- Job: carry the motor beside an electric slide and enclose its belt drive, safe from fingers. 5,000 a year, the same for all slide lengths.
- Datum (mm): x outward from the bearing housing's end face, y sideways from the screw, z up from the machine plate.
- Housing: M4 threads at y ±24, z 12 and 56.
- Screw at z 36.5; its 22.2 mm pulley, fitted beforehand, ends at x 28.2.
- Motor plate: 57.7 square, face at x 4.5, centre y 78, z 34; M4 threads 24 across, 42 high. It slides 1.5 each way in y to tension the belt. Its pulley has 26 mm flanges and enters with it.
- Belt: x 9.9 to 18.9, fitted last.
- Flat lid: M3 screws at y −40.25 and 103.25, z 8.75 and 59.25.
- Loads: belt pull at stall 1.2 N m / 0.0115 m = 104 N; motor and plate 0.85 kg.
- Room: z 0 to 75, y −46 to 144.
- Dry, dusty halls.

The case must keep two shafts parallel while one of them can still be shifted. I make it an open tray, die-cast in A380; one die serves every slide length. The housing joint, motor seat and rim get 0.4 mm of stock and are milled, because the first two align the pulleys.

The motor seat is stepped back 4.5 mm to meet its plate. The front wall is 4 mm thick, since it carries the motor. The side walls are 2.5 mm at the rim and thicken inward with the draft, 2 degrees inside and 1 outside.

The screw's opening is 28.3 mm at its narrowest, 3 mm clear of the pulley all round. The motor's opening is a slot 3 mm longer than it is high, so the 26 mm flanges pass and stay clear over the whole adjustment. Four slots for the plate's screws have the same travel.

These four screws and the four into the housing are reached from the open side, above and below the belt, so the plate can be clamped with the belt tensioned. The 30.5 mm depth leaves 2.3 mm between pulley and lid.

The part in build123d (millimetres):

```python
"""Pulley case."""

import math
from build123d import *

CLEAR = {3: 3.4, 4: 4.5, 5: 5.5, 6: 6.6}  # ISO 273 clearance holes
STOCK = 0.4  # on faces that are machined
DRAFT = 1
CORE_DRAFT = 2


def four(u, v, centre=(0, 0)):
    """The corners of a u x v pattern."""
    return [(centre[0] + a * u / 2, centre[1] + b * v / 2) for a, b in ((-1, -1), (1, -1), (1, 1), (-1, 1))]


def rectangle(u0, u1, v0, v1, r=0):
    return [(u0, v0, r), (u1, v0, r), (u1, v1, r), (u0, v1, r)]


CASE_L = 30.5
AXIS_Z = 36.5  # ball screw
WALL, CORE_R = 3, 0.8
CASE_SCREWS = four(48, 44, (0, 34))
BELT_PITCH = 3
BELT_TEETH = 76
PULLEY_TEETH = 24
CENTRES = (BELT_TEETH - PULLEY_TEETH) * BELT_PITCH / 2
MOTOR_Z = 34
BELT_TILT = math.degrees(math.asin((MOTOR_Z - AXIS_Z) / CENTRES))
MOTOR_Y = CENTRES * math.cos(math.radians(BELT_TILT))
CASE_Y, CASE_Z, CASE_R, STEP_Y, STEP_X = (-45.25, 108.25), (3.75, 64.25), 3, 45, 4.5
CASE_WALL, CASE_FRONT, CASE_OPENING, TAKE_UP = 2.5, 4, 28, 3
LID_SCREWS, LID_THREAD = four(143.5, 50.5, (sum(CASE_Y) / 2, MOTOR_Z)), 7
PLATE_SCREWS = four(24, 42)
LID_OUTLINE = rectangle(*CASE_Y, *CASE_Z, CASE_R)


def outline(corners):
    with BuildSketch() as flat:
        with BuildLine():
            FilletPolyline(*[c[:2] for c in corners], radius=[c[2] for c in corners], close=True)
        make_face()
    return flat.face()


def disc(d, at=(0, 0)):
    with BuildSketch() as flat:
        with Locations(at):
            Circle(d / 2)
    return flat.face()


def prism(face, start, end, draft=0):
    """A section in y and z, drawn along x from start to end and narrowing by the draft."""
    face = Plane.YZ.offset(start) * face
    with BuildPart() as bar:
        extrude(face if end > start else -face, abs(end - start), taper=draft)
    return bar.part


def facing(x, way, places):
    """Places (y, z) on a face at x that looks along +x or -x."""
    return [Pos(x, y, z) * Rot(0, 90 * way, 0) for y, z in places]


def cored(corners, bosses, r=1.5, ribs=()):
    """The sections of a die's core: an outline less its bosses (diameter, place) and ribs (width, from, to), with round corners."""
    with BuildSketch() as flat:
        add(outline(corners))
        for d, at in bosses:
            add(disc(d, at), mode=Mode.SUBTRACT)
        add(flat.faces().sort_by(SortBy.AREA)[-1], mode=Mode.REPLACE)
        for width, start, end in ribs:
            SlotArc(Edge.make_line(start, end), width, mode=Mode.SUBTRACT)
        fillet(flat.vertices(), r)
    return flat.faces()


def case_room():
    """What the core forms in the pulley case."""
    corners = rectangle(CASE_Y[0] + CASE_WALL, CASE_Y[1] - CASE_WALL, CASE_Z[0] + CASE_WALL, CASE_Z[1] - CASE_WALL)
    seat = STEP_X + CASE_FRONT
    with BuildPart() as room:
        add(prism(cored(corners, [(6.5, at) for at in LID_SCREWS], 2.2)[0], CASE_L + STOCK, CASE_FRONT, CORE_DRAFT))
        add(prism(outline(rectangle(STEP_Y - WALL, CASE_Y[1] + 5, -5, 75)), 0, seat, 5), mode=Mode.SUBTRACT)
        fillet([e for e in room.edges() if e.center().X < seat + 0.1], CORE_R)
        add(prism(disc(CASE_OPENING + 1, (0, AXIS_Z)), CASE_FRONT, -STOCK, 5))
        for at in CASE_SCREWS:
            add(prism(disc(CLEAR[4] + 0.5, at), CASE_FRONT, -STOCK, 3))
        for d, (y, z) in [(CASE_OPENING + 1, (0, 0))] + [(CLEAR[4] + 0.5, at) for at in PLATE_SCREWS]:  # slots to tension the belt
            with BuildSketch(Plane.YZ.offset(seat)) as slot:
                with Locations((MOTOR_Y + y, MOTOR_Z + z)):
                    SlotCenterToCenter(TAKE_UP, d)
            extrude(amount=-CASE_FRONT - STOCK, taper=3)
    return room.part


def case_casting():
    with BuildPart() as case:
        add(prism(outline(LID_OUTLINE), CASE_L + STOCK, -STOCK, DRAFT))
        add(prism(outline(rectangle(STEP_Y + STOCK, CASE_Y[1] + 5, -5, 75)), -STOCK, STEP_X - STOCK, 3), mode=Mode.SUBTRACT)
        add(case_room(), mode=Mode.SUBTRACT)
    return case.part


with BuildPart() as case:
    add(case_casting())
    split(bisect_by=Plane.YZ)
    split(bisect_by=Plane.YZ.offset(CASE_L), keep=Keep.BOTTOM)
    add(prism(outline(rectangle(STEP_Y, CASE_Y[1] + 5, -5, 75)), 0, STEP_X), mode=Mode.SUBTRACT)
    with Locations(*facing(CASE_L, 1, LID_SCREWS)):
        Hole(3 / 2, LID_THREAD)

result = case.part
```
